- Covers the axle screw in the hub of a pool robot's front wheel and keeps grit off it.
- Datum: floor of the round well in the wheel's face. The well is 30.6 mm across at its floor, 31 mm from 8 to 11 mm up, and opens at the wheel's face, 22 mm up. The corner at its floor has a 1.2 mm radius.
- In the well: a washer 15 mm across, and a screw head 9.5 mm across whose top is 5.2 mm up. Both stand still while the wheel and the cap turn at 110 rpm. The wheel has end play: from the place given here it can slide up to 1.1 mm inward on the axle, which brings the cap that much nearer to the screw head.
- It must stay in when the wheel knocks a wall, and come out by hand tool for service, many times.
- Under water it must not trap air.
- 40,000 a year; each robot has two.

A soft plug needs no thread or clip and can be pulled out again and again, so the cap is moulded in TPE.

It grips with a land 2.8 mm wide and 31.9 mm across, which is squeezed into the 31 mm part of the well. Below the land the skirt tapers in to 27.9 mm at its foot. This leads the cap in and clears the radius at the well's floor.

The skirt stands on that floor, and so sets the height: the cap's underside lies 1.4 mm above the screw head, which does not turn with it. The wheel can slide in by 1.1 mm, and 0.3 mm is left when it is fully in. With the middle of the cover 1 mm lower, the gap would be 0.4 mm, and the cap would meet the head and rub on it. The top ends 11 mm up, half way to the wheel's face, where a wall cannot catch it.

The cover is a shallow dish about 1.8 mm thick. A 3 mm hole in its middle lets air out when the cap is pushed in. Alone it would not empty the well when the robot is dipped: the axle lies level, so the air above the hole, about 1.6 ml, would stay behind the cap, and more round the skirt. So the cap has three slots, evenly spaced and 3 mm wide, through its full height from the edge in to 12.5 mm from the axis. The turning wheel brings each of them to the top, where the air leaves, and the land keeps nine tenths of its length. Grit smaller than 3 mm can pass the slots, as it can the hole, so the cap keeps only coarser grit off the screw. What has come in can fall out again where a slot comes to the bottom.

The model, in FreeCAD:

```python
"""Hub cap. A soft plug over the axle's screw.
z points out of the wheel and starts at the robot's middle, so the well's floor lies at z = 183 (WELL_X)."""

import math

import FreeCAD as App
import Part
from FreeCAD import Vector

WELL_X = 183
WELL_R = 15.5


def figure(corners):
    """A flat face through corners (x, z) or (x, z, radius), the first one sharp."""
    points = [Vector(c[0], 0, c[1]) for c in corners]
    edges = []
    start = points[0]
    for i in range(1, len(corners)):
        p = points[i]
        if len(corners[i]) < 3:
            edges.append(Part.LineSegment(start, p).toShape())
            start = p
            continue
        radius = corners[i][2]
        u = (points[i - 1] - p).normalize()
        v = (points[(i + 1) % len(points)] - p).normalize()
        half = u.getAngle(v) / 2
        length = radius / math.tan(half)
        middle = p + (u + v).normalize() * (radius / math.sin(half) - radius)
        first, last = p + u * length, p + v * length
        edges.append(Part.LineSegment(start, first).toShape())
        edges.append(Part.Arc(first, middle, last).toShape())
        start = last
    edges.append(Part.LineSegment(start, points[0]).toShape())
    return Part.Face(Part.Wire(edges))


def spun(corners):
    """A figure of (radius, z) turned about z."""
    return figure(corners).revolve(Vector(0, 0, 0), Vector(0, 0, 1), 360)


r, top = WELL_R + 0.45, WELL_X + 11
cap = spun([(r - 3.2, WELL_X), (r - 2, WELL_X), (r - 0.7, top - 3.4), (r, top - 2.8), (r, top), (r - 1, top), (8, top - 2, 14), (1.5, top - 2.6), (1.5, top - 4.4), (8.4, top - 3.8, 14), (r - 2.3, top - 2.4)])
# Slots through the edge: the air leaves by the one that is on top
slot = Part.makeBox(4, 3, 12, Vector(12.5, -1.5, WELL_X - 0.5))
cap = cap.cut([slot.rotated(Vector(0, 0, 0), Vector(0, 0, 1), a) for a in (0, 120, 240)])

result = cap
Part.show(result)
```
